Nine of these contacts go into each motor, 450,000 a year, carrying up to 0.35 A at no more than 24 V. The socket is moulded round them, 2.2 mm apart at the closest; measured from its seat, its floor reaches up to 2 mm and its shroud to 6.3 mm. A plug with contacts for 1 mm round pins slides on from above, again and again, and a lead is soldered on below, where the plastic can come down to -0.7 mm.

The plug sets the diameter, 1 mm, so the pin can stay plain wire except where the plastic has to hold it. There a collar of 1.4 mm, from 0.8 to 1.2 mm above the seat, is buried in the middle of the floor and takes the push and pull of plugging. It still leaves 0.8 mm of plastic between neighbours.

Brass C260 upsets well, and one blow on the wire forms the collar without waste. Turning would cut most of a thicker bar away.

The tip ends at 5.8 mm, half a millimetre below the shroud's edge, so a dropped connector lands on plastic. It is bevelled to find the plug's contact. The tail reaches down 2.5 mm, which leaves at least 1.8 mm free for solder. Gold plating, 0.8 µm thick over 2 µm of nickel, keeps the contact resistance steady at these small currents. Without the nickel, zinc and copper from the brass would creep through the gold and tarnish it.

The model, in CadQuery:

```python
"""Signal pin."""

import cadquery as cq

SIGNAL_PIN_D = 1
PIN_TAIL = 2.5
PIN_TIP = 5.8
PIN_COLLAR = (0.8, 1.2)


def contact_profile(d):
    """Solder tail (below the socket's seat, z = 0), the collar that anchors it in the socket's floor, and pin."""
    r, (low, high) = d / 2, PIN_COLLAR
    return [(0, -PIN_TAIL), (r, -PIN_TAIL), (r, low), (r + 0.2, low), (r + 0.2, high), (r, high), (r, PIN_TIP - 0.4), (r - 0.25, PIN_TIP), (0, PIN_TIP)]


d = SIGNAL_PIN_D

pin = cq.Workplane("XZ").polyline(contact_profile(d)).close().revolve(360, (0, 0, 0), (0, 1, 0))

result = pin
```
